Joins motor, spur gears and reducer to a welding positioner's column. Datum: output axis at the column's seat; + is toward the reducer.

- Column: 18 mm plate behind the seat. Its opening has radius 96 about the axis and 84 about the motor's. Eight M12 on a 224 circle, 39 to 116 degrees either side of top.
- Reducer: 199 spigot from +34, flange seat at +50. M10 at 13 of 14 even places on 233, none at the bottom. O-ring, 3 mm cord.
- Motor: axis 102 below, face at -18, spigot 110, four M8 on 145. O-ring, 2 mm cord.
- Gears: 160 diameter, +4 to +20; 52 diameter, +3 to +21, its screw to +29.4, entering with the motor.
- Bearing: 78 x 10, -8 to +2. Shaft seal: 60 x 7, behind it.
- Battery box: two M4, 76 apart, 58 above the axis.
- Grease bath, filled from outside.
- Torque: 2,450 N m. 300 a year.

Two parallel axes, a closed grease bath and faces on both sides suit a casting. Milled from solid, the block would start at about 45 kg of steel. Grey iron is sand-cast, then milled from both sides.

The outline is a pear: radius 130 round the reducer and 95 round the motor, with 1.5 degrees of draft. That leaves 7.2 mm beside the reducer's threads, and 5.5 mm at the flat for the top grease port.

A boss 18 mm deep fills the column's opening with 0.15 mm of play, so it centres the housing and stops it turning. With 35 kN in each M12, friction alone holds 8 × 35 × 0.16 × 0.112 = 5.0 kN m.

The reducer's bore is H7, because it lines the gear's shaft up with the bearing. The cavity is 168 mm, 4 mm clear of the large gear. Grease enters at the bottom, and air leaves at the top.

The model, in FreeCAD:

```python
"""Gear housing. Holds the reducer in front and the motor behind, with the spur stage in grease between them."""

import math
import FreeCAD as App
import Part
from FreeCAD import Vector


class Holes:
    """Like holes in one face. "out" is the face's normal; the depth of a blind tapped hole is that of its thread."""

    def __init__(self, spots, d, depth, out=(0, 0, 1), tapped=False, blind=False, fine=None):
        self.spots = spots
        self.d = d
        self.depth = depth
        self.out = out
        self.tapped = tapped
        self.blind = blind
        self.fine = fine

    @property
    def pitch(self):
        return self.fine or PITCH[self.d]

    @property
    def tap_drill(self):
        return self.d - self.fine if self.fine else TAP_DRILL[self.d]


def ring(circle, count, z, first=0, centre=(0, 0)):
    """Evenly spaced spots on a bolt circle."""
    return [polar(circle, first + 360 * k / count, z, centre) for k in range(count)]


def polar(circle, angle, z, centre=(0, 0)):
    return (centre[0] + circle / 2 * math.cos(math.radians(angle)), centre[1] + circle / 2 * math.sin(math.radians(angle)), z)


DOWN = (0, 0, -1)
PITCH = {4: 0.7, 5: 0.8, 6: 1, 8: 1.25, 10: 1.5, 12: 1.75}
TAP_DRILL = {4: 3.3, 5: 4.2, 6: 5, 8: 6.8, 10: 8.5, 12: 10.2}
RUN_OUT = 2  # pitches drilled past a blind thread
LEAD_IN = 0.5
MODULE = 2
INPUT_TEETH = 24
CENTRE_TEETH = 78
MOTOR_Y = -MODULE * (INPUT_TEETH + CENTRE_TEETH) / 2
CAVITY_FLOOR = 2
REDUCER_PILOT = 199
REDUCER_BOLTS = 233
REDUCER_BACK = 34
REDUCER_SEAT = 50
REDUCER_SPOTS = ring(REDUCER_BOLTS, 14, REDUCER_SEAT, -90)
LARGE_GLAND = (8, 2.3)
SMALL_GLAND = (5.4, 1.5)
MOTOR_SPIGOT = 110
MOTOR_BOLTS = 145
HOUSING_BACK, HOUSING_R, LOBE_R, DRAFT = -18, 130, 95, 1.5
BOSS_R, BOSS_LOBE_R, BOSS_WAIST_R, BOSS_PLAY = 96, 84, 35, 0.15
SEAL_D = 60
SEAL_W = 7
SEAL_FLOOR = HOUSING_BACK + SEAL_W + 1
SEAL_LEAD_IN = 1
GEAR_BEARING, GEAR_FLOAT = (60, 78, 10), 0.3  # 6812
GEAR_BEARING_Z = CAVITY_FLOOR - GEAR_BEARING[2]
HOUSING_BORES = [  # diameter, from z, to z
    (SEAL_D, HOUSING_BACK, SEAL_FLOOR),
    (55, SEAL_FLOOR, GEAR_BEARING_Z - 2 * GEAR_FLOAT),
    (72, GEAR_BEARING_Z - 2 * GEAR_FLOAT, GEAR_BEARING_Z - GEAR_FLOAT),
    (GEAR_BEARING[1] + 0.01, GEAR_BEARING_Z - GEAR_FLOAT, CAVITY_FLOOR),  # H7; the reducer locates the large gear's shaft along the axis
    (168, CAVITY_FLOOR, REDUCER_BACK - 0.5),
    (REDUCER_PILOT, REDUCER_BACK - 0.5, REDUCER_SEAT - LARGE_GLAND[1]),
    (REDUCER_PILOT + LARGE_GLAND[0], REDUCER_SEAT - LARGE_GLAND[1], REDUCER_SEAT),
]
MOTOR_BORES = [
    (MOTOR_SPIGOT + SMALL_GLAND[0], HOUSING_BACK, HOUSING_BACK + SMALL_GLAND[1]),
    (MOTOR_SPIGOT, HOUSING_BACK + SMALL_GLAND[1], HOUSING_BACK + 6),
    (98, HOUSING_BACK + 6, 18),
    (58, 18, 31),
]
SEAL_BORE, _, _, BEARING_BORE, _, PILOT_BORE, _ = HOUSING_BORES
SPIGOT_BORE = MOTOR_BORES[1]
REDUCER_THREADS = Holes(REDUCER_SPOTS[1:], 10, 21, tapped=True, blind=True)  # the input gear takes the lowest one's place
MOUNT_THREADS = Holes([polar(224, 90 + s * (k + 0.5) * 360 / len(REDUCER_SPOTS), 0) for s in (-1, 1) for k in range(1, 5)], 12, 25, DOWN, tapped=True, blind=True)
MOTOR_THREADS = Holes(ring(MOTOR_BOLTS, 4, HOUSING_BACK, 45, (0, MOTOR_Y)), 8, 12, DOWN, tapped=True, blind=True)
BATTERY_Y = 58
BATTERY_THREADS = Holes([(s * 38, BATTERY_Y, HOUSING_BACK) for s in (-1, 1)], 4, 9, DOWN, tapped=True, blind=True)
GREASE_Z, GREASE_FLAT, GREASE_THREAD, GREASE_PITCH, GREASE_WAY = 11, 3, 11, 1, 46  # M10 x 1
GREASE_OUTLET = Holes([(0, HOUSING_R - GREASE_FLAT, GREASE_Z)], 10, GREASE_THREAD, (0, 1, 0), tapped=True, blind=True, fine=GREASE_PITCH)
GREASE_INLET = Holes([(0, MOTOR_Y - LOBE_R + GREASE_FLAT, GREASE_Z)], 10, GREASE_THREAD, (0, -1, 0), tapped=True, blind=True, fine=GREASE_PITCH)
GREASE_WAYS = [Holes(port.spots, port.tap_drill, GREASE_WAY, port.out) for port in (GREASE_OUTLET, GREASE_INLET)]


def drill(part, *patterns):
    """Cuts hole patterns into the part."""
    for holes in patterns:
        inward = Vector(*holes.out) * -1
        sizes = [(holes.d, holes.depth)]
        if holes.tapped and holes.blind:
            sizes.append((holes.tap_drill, holes.depth + RUN_OUT * holes.pitch))
        for d, depth in sizes:
            part = part.cut([Part.makeCylinder(d / 2, depth, Vector(*spot), inward) for spot in holes.spots])
    return part.removeSplitter()


def rims(part, *circles):
    """The round edges at these (diameter, z)."""
    return [
        e for e in part.Edges
        if isinstance(e.Curve, Part.Circle)
        and any(math.hypot(2 * e.Curve.Radius - d, e.Curve.Center.z - z) < 1e-3 for d, z in circles)
    ]


def boss_outline(grown, z):
    """Round the axis and round the motor: it centres the gear housing and keeps it from turning."""
    big, small, waist = BOSS_R + grown, BOSS_LOBE_R + grown, BOSS_WAIST_R - grown
    turn = math.degrees(math.acos((small + waist) / (big + waist)))
    centre = polar(2 * (big + waist), -turn, z)
    right = [
        Vector(*polar(2 * big, -turn, z)),
        Vector(*polar(2 * waist, 180 - turn / 2, z, centre)),
        Vector(small, centre[1], z),
        Vector(small, MOTOR_Y, z),
    ]
    left = [Vector(-p.x, p.y, p.z) for p in right]
    return Part.Wire([
        Part.Arc(right[0], Vector(0, big, z), left[0]).toShape(),
        Part.Arc(left[0], left[1], left[2]).toShape(),
        Part.LineSegment(left[2], left[3]).toShape(),
        Part.Arc(left[3], Vector(0, MOTOR_Y - small, z), right[3]).toShape(),
        Part.LineSegment(right[3], right[2]).toShape(),
        Part.Arc(right[2], right[1], right[0]).toShape(),
    ])


def pear(grown, z):
    """The gear housing's outline: two arcs and their tangents."""
    big, small = HOUSING_R + grown, LOBE_R + grown
    lean = math.degrees(math.asin((big - small) / MOTOR_Y))
    upper, lower = Vector(*polar(2 * big, lean, z)), Vector(*polar(2 * small, lean, z, (0, MOTOR_Y)))
    upper_left, lower_left = Vector(-upper.x, upper.y, z), Vector(-lower.x, lower.y, z)
    return Part.Wire([
        Part.Arc(upper, Vector(0, big, z), upper_left).toShape(),
        Part.LineSegment(upper_left, lower_left).toShape(),
        Part.Arc(lower_left, Vector(0, MOTOR_Y - small, z), lower).toShape(),
        Part.LineSegment(lower, upper).toShape(),
    ])


part = Part.makeLoft([pear(0, 0), pear(-REDUCER_SEAT * math.tan(math.radians(DRAFT)), REDUCER_SEAT)], True, True)

# flats for the grease ports
y0, y1 = GREASE_INLET.spots[0][1], GREASE_OUTLET.spots[0][1]
part = part.common(Part.makeBox(4 * HOUSING_R, y1 - y0, 4 * HOUSING_R, Vector(-2 * HOUSING_R, y0, -2 * HOUSING_R)))

boss = Part.Face(boss_outline(-BOSS_PLAY, 0)).extrude(Vector(0, 0, HOUSING_BACK))
part = part.fuse(boss).removeSplitter()
part = part.makeChamfer(LEAD_IN, [e for e in part.Edges if e.CenterOfMass.z < HOUSING_BACK + 0.01])

for y, bores in ((0, HOUSING_BORES), (MOTOR_Y, MOTOR_BORES)):
    for d, z0, z1 in bores:
        part = part.cut(Part.makeCylinder(d / 2, z1 - z0, Vector(0, y, z0)))
part = part.removeSplitter()

part = part.makeChamfer(LEAD_IN, rims(part, SPIGOT_BORE[:2], BEARING_BORE[::2], PILOT_BORE[::2]))
part = part.makeChamfer(SEAL_LEAD_IN, rims(part, SEAL_BORE[:2]))
part = drill(part, REDUCER_THREADS, MOUNT_THREADS, MOTOR_THREADS, BATTERY_THREADS, GREASE_OUTLET, GREASE_INLET, *GREASE_WAYS)

result = part
Part.show(result)
```
